- Internal gear that drives a robot's wheel drum from three planets.
- Datum: the drum's outer end face; outwards is plus.
- Drum: 125.9 mm outside, 110 mm bore, six M4 threads on a 118 mm circle. A bearing's outer ring lies in the bore at -6 mm and must not be pressed.
- Planets: 54 teeth, module 0.8, 20 degrees, profile shift -0.4, on axes 26.4 mm from the centre, from +2.5 to +10.5 mm.
- Wheel cover: its flange seats at +17 mm and its 103.9 mm spigot, which carries an O-ring at +14.8, reaches in to +12.3. The same M4 screws hold it.
- Ratio to a 12-tooth pinion: 10:1.
- Torque: 19.4 N m rated, 48.5 peak.
- Grease inside; both joints must keep water out.
- 20 a year.

Ten to one from 12 teeth means 120 teeth, on a 96 mm pitch circle. At peak each planet pushes 48.5 / (3 x 0.048) = 337 N. I use 42CrMo4 with hardened teeth, 10 mm wide, so they overlap the planets at both ends.

The blank is turned from tube. The bore behind the teeth is 102 mm and the recess in front 104, both beyond the 97.4 mm tooth roots, so a gear shaper's cutter runs out freely past both ends of the teeth. At 20 a year a broach of this size would never pay. A 109.9 mm spigot centres the ring in the drum and carries an O-ring groove. It ends 0.3 mm short of the bearing, so the flange alone seats. The recess centres the cover, and the cover's O-ring seals against it. Both pilots are ground after hardening, and zinc protects the outside.

The model, in CadQuery:

```python
"""Ring gear; z runs outwards, and the brief's datum, the drum's outer end face, lies at z = 104."""

import math
import cadquery as cq

CLEAR = {3: 3.4, 4: 4.5, 5: 5.5, 6: 6.6, 8: 9}  # ISO 273 medium
SLIP = 0.1
WHEEL_BEARING = (85, 110, 13)
WHEEL_BEARING_Z = (30, 85)
STACK_END = WHEEL_BEARING_Z[1] + WHEEL_BEARING[2]
MODULE, SUN_TEETH, PLANET_TEETH, SHIFT, BACKLASH = 0.8, 12, 54, 0.4, 0.07
RING_TEETH = SUN_TEETH + 2 * PLANET_TEETH
RING_Z = (106, 116)
RING_BORE, RING_ROOT = 94.2, 97.4
SPIGOT_ROOM = 0.3  # the ring's flange seats on the drum, and its spigot stays clear of the bearing
DRUM_D = 126
DRUM_Z = (18, 104)
RING_CIRCLE = 118
RING_END = 121
RING_RECESS = 104
ORING_DEEP = 1.15
ORING_WIDE = 2
ORING_Z = (101, 118.8)


def chamfered(corners):
    """The corners (diameter, z) of a turned section as (radius, z); a third number chamfers that corner."""
    plain, out = [cq.Vector(c[0] / 2, c[1]) for c in corners], []
    for k, corner in enumerate(corners):
        ways = (plain[k - 1], plain[(k + 1) % len(plain)])
        out += [plain[k] + (w - plain[k]).normalized() * corner[2] for w in ways] if len(corner) > 2 else [plain[k]]
    return [(p.x, p.y) for p in out]


def teeth(workplane, count, shift, root, tip, backlash, start=0):
    """The outline of an involute wheel of 20 degrees between two diameters, with a tooth at the angle start."""
    pressure, involute = math.radians(20), lambda a: math.tan(a) - a
    base = MODULE * count / 2 * math.cos(pressure)
    half = (math.pi / 2 + 2 * shift * math.tan(pressure) - backlash / MODULE) / count + involute(pressure)
    foot, middle, top = root / 2, 0.3 * root + 0.2 * tip, tip / 2

    def spot(k, flank, r):
        turn = math.radians(start + k * 360 / count) + flank * (half - involute(math.acos(base / r)))
        return (r * math.cos(turn), r * math.sin(turn))

    outline = workplane.moveTo(*spot(0, -1, foot))
    for k in range(count):
        outline = (
            outline.threePointArc(spot(k, -1, middle), spot(k, -1, top))
            .lineTo(*spot(k, 1, top))
            .threePointArc(spot(k, 1, middle), spot(k, 1, foot))
        )
        if k < count - 1:
            outline = outline.lineTo(*spot(k + 1, -1, foot))
    return outline.close()


def oring_groove(bore, z, play=SLIP):
    return [(bore - play, z - ORING_WIDE / 2), (bore - 2 * ORING_DEEP, z - ORING_WIDE / 2), (bore - 2 * ORING_DEEP, z + ORING_WIDE / 2), (bore - play, z + ORING_WIDE / 2)]


RING = [(102, STACK_END + SPIGOT_ROOM), (WHEEL_BEARING[1] - SLIP, STACK_END + SPIGOT_ROOM, 0.4), *oring_groove(WHEEL_BEARING[1], ORING_Z[0]), (WHEEL_BEARING[1] - SLIP, DRUM_Z[1]),
        (DRUM_D - SLIP, DRUM_Z[1], 0.4), (DRUM_D - SLIP, RING_END, 0.4), (RING_RECESS, RING_END, 0.6), (RING_RECESS, RING_Z[1]), (RING_BORE, RING_Z[1]), (RING_BORE, RING_Z[0]), (102, RING_Z[0])]

ring_gaps = teeth(
    cq.Workplane("XY", origin=(0, 0, DRUM_Z[1])),
    RING_TEETH, -SHIFT, RING_BORE, RING_ROOT, -BACKLASH, 180 / RING_TEETH,
).extrude(RING_END - DRUM_Z[1])

ring_screws = (
    cq.Workplane("XY")
    .polarArray(RING_CIRCLE / 2, 0, 360, 6)
    .circle(CLEAR[4] / 2)
    .extrude(2 * RING_END)
)

ring = (
    cq.Workplane("XZ")
    .polyline(chamfered(RING))
    .close()
    .revolve(360, (0, 0, 0), (0, 1, 0))
    .cut(ring_gaps)
    .cut(ring_screws)
)

result = ring
```
